Where a robot's moving torso meets its fixed column, a skirt has to close the opening at every height, with no gap for a child's finger.

Datum: column axis; z 0 at the underside of the torso's support arms.
- Column: 128 mm square, corner radius 6. Its top stands at z 138 with the torso down and z −15 with it fully up.
- Arms: M4 nuts at x −42 and 38, y ±84, reached from below.
- The torso's skin leaves an opening of 155.2 (x) × 207.2 mm, which the skirt should fill.
- Underneath it carries two touch strips, 140 × 8 mm and 8 mm high, along x at y ±94, each with a lead going up at x 64.
- Fixed plinth at z −87 with the torso down: leave 30 mm.
- Load: 100 N upward on the underside, if something is caught.
- Seen and wiped daily; 3,000 a year.

The skirt is a visible box with a square hole in its floor, so I mould it in black ABS, 2.5 mm thick with 1° of draft, and gate it at the rim that the torso hides.

At the top it measures 154 × 206 mm, 0.6 mm inside the skin's opening. It is 46 mm deep. That leaves 41 mm over the plinth, or 33 mm under the touch strips, and with the torso fully up it still overlaps the column by 31 mm. The hole clears the column by 3 mm all round, too little for a finger.

Four tubular wells run from the floor up to the arms. A screwdriver reaches the M4 screws through them, and they carry the 100 N straight to the arms instead of bending the floor. Their mouths in the floor end at y 89.8, just inside the touch strips, which start at 90. The bottom edge is rounded by 4 mm, which leaves enough flat for the strips. A 4 mm hole over each strip takes its lead.

The wells' mouths are 11.5 mm wide and the wells 43.5 mm deep: left open, they let a child's finger go in and stick. So I close each mouth, once its screw is tight, with a black rubber plug 12 mm in diameter and 8 mm long. It sits flush, without a rim, as the strips are only 0.2 mm away, and a dab of silicone keeps a child from picking it out. Whoever takes the skirt down draws the plugs with a wood screw, and fits new ones afterwards.

The model, in build123d:

```python
"""Sleeve. Here the column's axis stands at x 27, y 0, and the underside of the arms is at z 377."""

import functools
import math
from build123d import *

LOW, HIGH = (Align.CENTER, Align.CENTER, Align.MIN), (Align.CENTER, Align.CENTER, Align.MAX)
SIDES = (-1, 1)  # right, left
WALL, THIN_WALL = 3, 2.5  # large and small mouldings
DRAFT = 1
CLEAR = {2: 2.4, 3: 3.4, 4: 4.5, 5: 5.5, 6: 6.6}  # clearance holes by thread
WELL_D, WELL_WALL = 10, 2  # sunk screw seats
WAIST_X, WAIST_L, WAIST_W, WAIST_R, WAIST_EDGE = 27, 154, 206, 6, 4  # plinth and sleeve share this outline
SLEEVE_LOW = 331
SLEEVE_TOP = 377
COLUMN = 128
COLUMN_R = 6
COLUMN_GAP = 3
SENSE_LEAD = 64
SENSE_HOLE = 4
SENSE_UNDER_TORSO, SENSE_SLEEVE_Y = (17, 134), 94  # touch strips: x and y of those under the torso's skin, which this part doesn't carry, and y of the sleeve's own
TORSO_HALF = 146
BELLY_X = 109
BACK_LOW, BACK_HIGH = (-173, 468), (-79, 624)  # the sloping back
CHEST_LOW, CHEST_HIGH = (150, 535), (130, 660)
TORSO_PROFILE = [(-62, 373, 8), (BELLY_X, 373, 18), (BELLY_X, 490, 8), (*CHEST_LOW, 8), (*CHEST_HIGH, 8), (99, 696, 8),
                 (-193, 756, 8), (-191, 737, 8), (*BACK_HIGH, 8), (*BACK_LOW, 16)]  # x, z, radius, on the side face
ARM_Y = 84
SLEEVE_SCREWS = (-15, 65)


def tan(degrees):
    return math.tan(math.radians(degrees))


def facing(point, way):
    """A place at the point whose z points that way."""
    return Plane(point, z_dir=way).location


def pierce(places, d, depth):
    """Holes from each place, along its -z."""
    with Locations(*[p * Pos(0, 0, 0.5) for p in places]):
        Cylinder(d / 2, depth + 1, align=HIGH, mode=Mode.SUBTRACT)


def well_room(seat, depth, grow=0):
    """The hollow over a sunk screw's seat."""
    with BuildPart(mode=Mode.PRIVATE) as room:
        with Locations(seat * Pos(0, 0, -THIN_WALL * bool(grow))):
            Cone(WELL_D / 2 + grow, WELL_D / 2 + grow + depth * tan(DRAFT), depth, align=LOW)
    return room.part


DOWN = (0, 0, -1)
AHEAD = (1, 0, 0)
ASTERN = (-1, 0, 0)
SLEEVE_SEATS = [facing((x, s * ARM_Y, SLEEVE_TOP - THIN_WALL), DOWN) for s in SIDES for x in SLEEVE_SCREWS]
TORSO_EDGES = [Plane((SENSE_UNDER_TORSO[0], s * SENSE_UNDER_TORSO[1], TORSO_PROFILE[0][1] - (TORSO_HALF - SENSE_UNDER_TORSO[1]) * tan(DRAFT)), ASTERN, (0, s * tan(DRAFT), -1)).location for s in SIDES]
SLEEVE_EDGES = [Plane((WAIST_X, s * SENSE_SLEEVE_Y, SLEEVE_LOW), AHEAD, DOWN).location for s in SIDES]
TORSO_EDGE_HOLES, SLEEVE_EDGE_HOLES = [[e * Pos(SENSE_LEAD, 0) for e in edges] for edges in (TORSO_EDGES, SLEEVE_EDGES)]


def column_hole(z):
    with BuildSketch(Plane.XY.offset(z), mode=Mode.PRIVATE) as hole:
        with Locations((WAIST_X, 0)):
            RectangleRounded(COLUMN + 2 * COLUMN_GAP, COLUMN + 2 * COLUMN_GAP, COLUMN_R + COLUMN_GAP)
    return hole.sketch


@functools.cache
def sleeve_body(inset=0):
    with BuildPart(mode=Mode.PRIVATE) as body:
        with BuildSketch(Plane.XY.offset(SLEEVE_TOP)):
            with Locations((WAIST_X, 0)):
                RectangleRounded(WAIST_L - 2 * inset, WAIST_W - 2 * inset, WAIST_R - inset)
        extrude(amount=SLEEVE_LOW + inset - SLEEVE_TOP, taper=DRAFT)
        fillet(body.faces().sort_by(Axis.Z)[0].edges(), WAIST_EDGE - inset)
    return body.part


depth = SLEEVE_TOP - SLEEVE_LOW
with BuildPart() as sleeve:
    add(sleeve_body())
    add(sleeve_body(THIN_WALL), mode=Mode.SUBTRACT)
    extrude(column_hole(SLEEVE_LOW), WALL, both=True, mode=Mode.SUBTRACT)
    add([well_room(seat, depth - 1, WELL_WALL) for seat in SLEEVE_SEATS])
    add([well_room(seat, depth) for seat in SLEEVE_SEATS], mode=Mode.SUBTRACT)  # a rubber plug, 12 x 8, closes each mouth once its screw is tight
    pierce(SLEEVE_SEATS, CLEAR[4], THIN_WALL)
    pierce(SLEEVE_EDGE_HOLES, SENSE_HOLE, THIN_WALL)

result = sleeve.part
```
